Each side brush of our floor robot is driven from above through a bearing tower. This part takes the belt and turns the brush. Heights are from the floor.

- Tower: bore from 14 to 42.4 mm, 7.3 mm wide at the top and tapering to 6.7 at the bottom.
- Belt: square rubber, 1.2 mm, centred at 44.8 mm. It comes from a pulley with a 7.7 mm groove at 267 rpm; the brush should turn at about 130 rpm.
- Brush: its socket opens upward at 13.7 mm and ends at 6.2 mm. At the mouth it is 6.5 mm round with flats 5.2 mm apart, and it tapers by 0.6 degrees a side. A 2.3 mm tapping screw from below reaches 6.5 mm into your part.
- Above, a fixed tube on the same axis, 7 mm wide outside and 5.1 mm inside, ends at 47.3 mm. It must hold the part down while a brush is changed.

The torque is about 4 mN m, with grit about. 400,000 a year.

Pulley and spindle are one acetal moulding, so nothing can slip between belt and brush, and the spindle runs in the tower without a bush.

The belt's middle runs on 7.7 + 1.2 = 8.9 mm at the driver. Half the speed needs about twice that, so the groove is 16.7 mm across and the brush turns at 133 rpm. Flanges 1.7 mm high keep the belt in.

The spindle tapers from 7 to 6.4 mm, as the tower does, which keeps about 0.3 mm of play over the whole length. The pulley's underside rides on the tower's top. The spindle ends at 46.8 mm, 0.5 mm below the tube, which stops it when someone pushes a brush on.

Below the shoulder, two flats 5 mm apart carry the torque, so the screw only holds the brush up. The spindle is cored from above to keep its wall even, and from below for the screw. Two crossed ribs stiffen the pulley's rim.

CAD program (build123d, mm):

```python
"""Brush pulley. A ribbed pulley on a hollow spindle, whose two flats drive the brush."""

import math
from build123d import *

WALL, THIN, DRAFT, SLIGHT = 1.5, 1.2, 1.0, 0.6
PILOT = 1.85
RECESS_Z = 14
SPINDLE_D, SPINDLE_FLATS, SPINDLE_END = 7, 5, 6.2
BELT_Z = 44.8
BELT = 1.2
LARGE_PULLEY = 16.7
TOWER_TOP = 42.4
PULLEY_TOP = 46.8
CUT = Mode.SUBTRACT


def discs(d, places=((0, 0),)):
    with BuildSketch() as sketch:
        with Locations(*[tuple(p)[:2] for p in places]):
            Circle(d / 2)
    return sketch.sketch


def oblong(w, h, r=0.0, *places):
    with BuildSketch() as sketch:
        with Locations(*(places or [(0, 0)])):
            RectangleRounded(w, h, r) if r else Rectangle(w, h)
    return sketch.sketch


def outline(corners):
    """A polygon; a third number rounds its corner."""
    turn = sum(a[0] * b[1] - a[1] * b[0] for a, b in zip(corners, [*corners[1:], corners[0]]))
    with BuildSketch() as sketch:
        Polygon(*[c[:2] for c in (corners if turn > 0 else corners[::-1])], align=None)
        for corner in corners:
            if len(corner) > 2:
                fillet(sketch.vertices().sort_by_distance((*corner[:2], 0))[0], corner[2])
    return sketch.sketch


def rise(shape, z0, z1, draft=DRAFT, mode=Mode.ADD):
    """Extrudes a sketch from z0 up or down to z1, narrowing by the draft."""
    faces = [f if f.normal_at().Z > 0 else -f for f in shape.faces()]
    prism = extrude(faces, abs(z1 - z0), taper=draft, mode=Mode.PRIVATE)
    prism = Pos(0, 0, z0) * (prism if z1 > z0 else prism.mirror(Plane.XY))
    if BuildPart._get_context() and mode != Mode.PRIVATE:
        add(prism, mode=mode)
    return prism


def turned(corners, at=(0, 0), mode=Mode.ADD):
    """Revolves a profile of (radius, height) about an upright axis."""
    at = (*tuple(at)[:2], 0)
    return revolve(Pos(at) * (Plane.XZ * outline(corners)), Axis(at, (0, 0, 1)), mode=mode)


def pilots(places, mouth, floor, d=PILOT):
    """Cored holes for tapping screws, with a lead-in."""
    rise(discs(d + 0.08, places), mouth, floor, SLIGHT, CUT)
    rise(discs(d + 0.7, places), mouth, mouth + math.copysign(0.4, floor - mouth), 40, CUT)


def belt_groove(d, low, high):
    """Profile of a pulley's rim, from the flange below to the flange above."""
    r, half = d / 2, BELT / 2 + 0.05
    return [(low, BELT_Z - half - 0.4), (r, BELT_Z - half), (r, BELT_Z + half), (high, BELT_Z + half + 0.45), (high, PULLEY_TOP)]


def spindle_flats(more=0.0):
    with BuildSketch() as sketch:
        Circle(SPINDLE_D / 2 - 0.35 + more)
        Rectangle(SPINDLE_FLATS + 2 * more, 2 * SPINDLE_D, mode=Mode.INTERSECT)
    return sketch.sketch


r, foot, shoulder = LARGE_PULLEY / 2, TOWER_TOP + 0.1, RECESS_Z - 0.3
with BuildPart() as part:
    turned([(0, foot), (r + 1.7, foot), *belt_groove(LARGE_PULLEY, r + 1.7, r + 1.7), (r - THIN, PULLEY_TOP), (r - THIN, foot + WALL), (0, foot + WALL)])
    for angle in (0, 90):
        rise(Rot(0, 0, angle) * oblong(LARGE_PULLEY - 1.6, 1), foot + WALL, PULLEY_TOP - 0.3, 0)
    rise(discs(SPINDLE_D), foot + WALL, PULLEY_TOP, 0)
    rise(discs(SPINDLE_D), foot, shoulder, SLIGHT)
    rise(spindle_flats(), shoulder, SPINDLE_END, SLIGHT)
    rise(discs(SPINDLE_D - 2.6), PULLEY_TOP, shoulder + 1.6, SLIGHT, CUT)
    pilots([(0, 0)], SPINDLE_END, shoulder)

result = part.part
```
